- Two of these carry the wooden handle below a sextant's frame.
- Datum: the lower face of the frame's boss, 11 mm wide there and 12.5 mm thick, with an M5 thread through it. An arm sweeps just above the boss.
- Handle: its near face lies 23.5 mm from the datum. It is 20 mm thick, and an M4 x 30 countersunk screw comes through it, flush with the far side.
- The pillars stand 96 mm apart between centres. Four fingers need at least 80 mm between them.
- Take the full 11 N weight on one pillar, sideways, 34 mm from the datum.
- Wet hands, salt.
- Yearly need: 800.

Finger room would allow a pillar 16 mm thick, but the boss is only 11 mm wide. A 10 mm body sits wholly on it and leaves 86 mm for the fingers.

Brass bar turns easily, takes both threads well and is nickel plated for wet hands. The M5 stud is 10.5 mm long, so it ends 2 mm below the frame's upper face and can't touch the arm. At its 3.9 mm relief the load gives 11 x 34 / 5.8 = 64 MPa.

The handle screw reaches 10 mm into the other end, so I tap M4 12 mm deep. The drill stops 2.5 mm short of a 2.5 mm cross hole, which takes a tommy bar for tightening.

The model, in FreeCAD:

```python
"""Pillar, drawn upside down: the datum is z = 0, and the handle's end points up."""

import FreeCAD as App
import Part
from FreeCAD import Vector

PITCH = {2: 0.4, 2.5: 0.45, 3: 0.5, 4: 0.7, 5: 0.8}  # ISO coarse threads

TOP = 60  # above the floor
LIMB_T = 12.5
STUD = 5
TOMMY_D, TOMMY_Z = 2.5, 6  # the cross hole that the pillar is tightened by
PILLAR_D = 10
PILLAR_TAP = 12
HANDLE = (32, 120, 20)
HANDLE_Z = 4


def turned(*profile):
    """A revolve about z through (diameter, z) corners."""
    points = [Vector(d / 2, 0, z) for d, z in profile]
    face = Part.Face(Part.makePolygon(points + points[:1]))
    return face.revolve(Vector(0, 0, 0), Vector(0, 0, 1), 360)


def blind_tap(body, top, d, depth):
    drill_depth = depth + 2.5 * PITCH[d]
    body = body.cut(Part.makeCylinder(d / 2, depth, Vector(0, 0, top - depth)))
    return body.cut(Part.makeCylinder((d - PITCH[d]) / 2, drill_depth, Vector(0, 0, top - drill_depth)))


def relief(d, pitch):
    """The diameter and the width of a thread's relief."""
    return round(d - 1.4 * pitch, 1), max(1.5 * pitch, 1)


def stud(d, pitch, length):
    """The outline of a thread that hangs from a shoulder at z = 0, from its tip up through its relief."""
    root, width = relief(d, pitch)
    return [(0, -length), (root, -length), (d, (d - root) / 2 - length), (d, -width), (root, -width), (root, 0)]


PILLAR_L = TOP - LIMB_T - HANDLE_Z - HANDLE[2]

pillar = turned(*stud(STUD, PITCH[STUD], LIMB_T - 2), (PILLAR_D, 0), (PILLAR_D, PILLAR_L), (0, PILLAR_L))
pillar = blind_tap(pillar, PILLAR_L, 4, PILLAR_TAP)
pillar = pillar.cut(
    Part.makeCylinder(TOMMY_D / 2, 2 * PILLAR_D, Vector(-PILLAR_D, 0, TOMMY_Z), Vector(1, 0, 0))
)

result = pillar
Part.show(result)
```
